A wide, flat belt gathers rows of empty bottles into a layer. This is the body of its drive drum.

- Belt: 610 wide, 2 thick, to run at about 15 m/min. The motor on the drum's shaft turns at 93 rpm.
- The drum runs between side plates 634 apart inside. Its finished ends must stay 8 clear of them.
- A steel journal is welded to each end. It enters 20 mm and closes the end with a 4 mm collar; its spigot is made to suit the drum.
- Torque: 15 N m. Both runs of the belt together pull with about 1,200 N. The journals are supported 70 and 28 outside the finished ends.
- The welded drum is zinc-plated in baths, which must not stay inside.
- 40 a year.

Speed sets the diameter. At 93 rpm a 50 mm drum with a 2 mm belt gives 3.14 x 52 x 93 = 15.2 m/min. A standard S235 tube of 50 x 3 is enough, sawn to length.

The length follows from the gap: 634 less two clearances of 8 and two collars of 4 leaves 610, the width of the belt.

The supports are 618 + 70 + 28 = 716 apart. With 1,200 N spread over 610 mm the bending moment is 1,200 x (0.716 / 4 - 0.61 / 8) = 123 N m. The tube's section modulus is 4,900 mm³, so the stress is 25 MPa.

The journals would close a plain tube, so two 8 mm holes let the plating baths in and out. There is one near each end, through one wall, 24 mm from the tube's end, just past the journal's spigot, and the two are on opposite sides. In the baths the drum must hang on end, or level with one hole at the bottom: then the lower hole drains it and the other lets air in. Level with the holes at its sides, it would stay over a third full.

The holes cost little strength. The support that stands 70 outside carries 1,200 x 337 / 716 = 565 N, and the hole on that side is 98 mm from it. The moment there is 55 N m and the stress 11 MPa, or about three times that, 34 MPa, at the hole's edge. S235 bears that easily.

CAD program (build123d, mm):

```python
"""Collator drum."""

import math
from collections import defaultdict
from functools import cache
from types import SimpleNamespace as Sizes
from build123d import *

X, Y, Z = Vector(1, 0, 0), Vector(0, 1, 0), Vector(0, 0, 1)
BOTH = (-1, 1)
CUT = Mode.SUBTRACT
TUBE = 80
RING_Z = 1695
RING_TOP = RING_Z + TUBE
WAIST_TOP = 985
BELT_BEARER_X = (620, 1600)
GUIDE_15 = Sizes(size=15, w=15, h=15, waist=11, screw=4, sink=5.3, top=28, gap=4.3, block=(62, 34), steel=39, holes=(26, 26), deep=5, kg_m=1.45)
GUIDE_20 = Sizes(size=20, w=20, h=17.5, waist=14.6, screw=5, sink=8.5, top=30, gap=4.6, block=(78, 44), steel=50, holes=(36, 32), deep=6, kg_m=2.21)
GUIDE_25 = Sizes(size=25, w=23, h=22, waist=16.6, screw=6, sink=9, top=40, gap=5.5, block=(84, 48), steel=58, holes=(35, 35), deep=8, kg_m=3.21)
HTD_5 = Sizes(name="5M", pitch=5, teeth=30, w=15, land=0.57, back=1.13, depth=2.1, face=22, flange=51, hub=33, clamp=60)
HTD_8 = Sizes(name="8M", pitch=8, teeth=20, w=20, land=0.69, back=1.54, depth=3.4, face=26, flange=57, hub=38, clamp=64)
SERVO_60 = Sizes(size=60, pilot=50, circle=70, screw=5, shaft=14, out=14, out_l=40, key=5, gear_l=80, motor_l=92, brake_l=27, ratio=5, torque=1.27,
                 name="60", overload=3)
SERVO_80 = Sizes(size=80, pilot=70, circle=90, screw=6, shaft=19, out=20, out_l=45, key=6, gear_l=105, motor_l=108, brake_l=33, ratio=10, torque=2.39,
                 name="80", overload=1.8)  # the drive's torque limit keeps within the gearbox's rating
SERVO_80_LIFT = Sizes(size=80, pilot=70, circle=90, screw=6, shaft=19, out=20, out_l=45, key=6, gear_l=111, motor_l=108, brake_l=33, ratio=12, torque=2.39,
                      name="80 two-stage", overload=1.8)
PAD_T = 12
ROW = Sizes(name="Row", x=460, y=428, axis_x=490, gauge=280, span=190, travel=(-20, 912), guide=GUIDE_20, belt=HTD_5, servo=SERVO_60, belt_sides=(-1,),
            plate=(-200, 205, 134), plate_t=12, window=(-40, -45, 92), upright_w=180, gusset_y=55, sink=5.5,
            lift=(-325, 100), lift_servo=SERVO_60, lift_guide=GUIDE_15, rail_gap=36, block_z=(1865, 1965), clamp_z=1870,
            ram=(60, 60), ram_z=(1517, 2365), motor_z=2405, idler_z=1685, cap_z=2447,
            tower=(210, 286), tower_y=385, folds=15, lid=(70, 205), hood=228)
LAYER = Sizes(name="Layer", x=1397, y=847, axis_x=1350, gauge=440, span=250, travel=(-425, 508), guide=GUIDE_25, belt=HTD_8, servo=SERVO_80, belt_sides=BOTH,
              plate=(-357, 263, 170), plate_t=15, window=(-190, -90, 121), upright_w=220, gusset_y=80, sink=6.5,
              lift=(-470, 5), lift_servo=SERVO_80_LIFT, lift_guide=GUIDE_20, rail_gap=60, block_z=(1885, 2025), clamp_z=1883,
              ram=(80, 100), ram_z=(1560, 2665), motor_z=2715, idler_z=1619, cap_z=2772,
              tower=(520, 450), tower_y=847, folds=27, lid=(260, 220), hood=536)
LOOP_ARM = (38, 46)
LOOP_Z = 2018
LOOP_OUT = 13
for belt in (HTD_5, HTD_8):
    belt.r = belt.teeth * belt.pitch / (2 * math.pi)
    belt.outside = round(belt.r + belt.back, 1)
for unit in (ROW, LAYER):
    unit.plate_z = RING_TOP + PAD_T + unit.guide.top
    unit.plate_top = unit.plate_z + unit.plate_t
    unit.pulley_up = unit.plate_top + unit.belt.outside - RING_TOP
    unit.face = unit.ram[0] / 2 + unit.lift_guide.top  # from the ram's middle to the upright
    unit.rail_l = unit.travel[1] - unit.travel[0] + unit.span + unit.guide.block[0]
    unit.lift_rail_l = unit.lift[1] - unit.lift[0] + unit.block_z[1] - unit.block_z[0] + unit.lift_guide.block[0]
    unit.loop_y = unit.y - unit.plate[2] - LOOP_OUT
    unit.loop_ends = (Vector(unit.x + unit.face + unit.plate_t / 2, unit.loop_y, LOOP_Z),
                      Vector(unit.x + (LOOP_ARM[0] - unit.ram[0]) / 2, unit.loop_y, unit.plate_top - unit.lift[0] + 20))  # on the upright, on the ram
DRUM_D = 50
DRUM_WALL = 3
DRUM_GAP = 8
JOURNAL_PLUG = 20
JOURNAL_COLLAR = 4
DRAIN_D = 8
INFEED = Sizes(name="Infeed", drum=(ROW.x, 780), way=-Y, length=700, width=166, band=140, top=900, rise=41, floor=820, feet=(90, 610), bed_screws=(110, 350, 610))
COLLATOR = Sizes(name="Collator", drum=(340, 1325), way=X, length=1365, width=634, band=610, top=1090, rise=8, floor=WAIST_TOP,
                 feet=tuple(x - 340 for x in BELT_BEARER_X), bed_screws=(110, 490, 870, 1280))
INFEED.motor_side, COLLATOR.motor_side = 1, -1
INFEED.take_up, COLLATOR.take_up = 4, 12  # left for the jack screws: 0.5 and 0.8% of each belt
PITCH = {3: 0.5, 4: 0.7, 5: 0.8, 6: 1, 8: 1.25, 10: 1.5, 16: 1.5, 20: 2.5}
HOLES = defaultdict(list)  # each piece's hole table, in its own coordinates
DRAIN_Z = COLLATOR.width / 2 - DRUM_GAP - JOURNAL_COLLAR - JOURNAL_PLUG - DRAIN_D / 2  # just past the journal's spigot
HOLES["Collator drum"] = [Sizes(at=(0, -side * DRUM_D / 2, side * DRAIN_Z), way=(0, side, 0), d=DRAIN_D, depth=DRUM_WALL + 1, kind="plain")
                          for side in BOTH]  # the plating baths drain at both ends


def rod(d, start, way, length, mode=Mode.ADD):
    with Locations(Plane(origin=start, z_dir=way)):
        Cylinder(d / 2, length, align=(Align.CENTER, Align.CENTER, Align.MIN), mode=mode)


def disc(d, z0, z1, mode=Mode.ADD):
    rod(d, (0, 0, z0), Z, z1 - z0, mode)


def drill(name):
    """Cuts the holes of a piece's table. A blind thread is drilled three pitches deeper."""
    patterns = defaultdict(list)
    for hole in HOLES[name]:
        patterns[hole.d, hole.depth, hole.kind].append(Plane(origin=hole.at, z_dir=hole.way))
    from_mouth = dict(align=(Align.CENTER, Align.CENTER, Align.MIN), mode=CUT)
    for (d, depth, kind), mouths in patterns.items():
        with Locations(*mouths):
            Cone(d / 2, d / 2 - depth, depth, **from_mouth) if kind == "sunk" else Cylinder(d / 2, depth, **from_mouth)
            if kind == "blind":
                Cylinder((d - PITCH[d]) / 2, depth + 3 * PITCH[d], **from_mouth)


def about(size, middle=0):
    return middle - size / 2, middle + size / 2


def drum_tube(conveyor):
    ends = about(conveyor.width - 2 * (DRUM_GAP + JOURNAL_COLLAR))
    disc(DRUM_D, *ends)
    disc(DRUM_D - 2 * DRUM_WALL, *ends, CUT)


@cache
def make_collator_drum():
    with BuildPart() as part:
        drum_tube(COLLATOR)
        drill("Collator drum")
    return part.part


result = make_collator_drum()
```
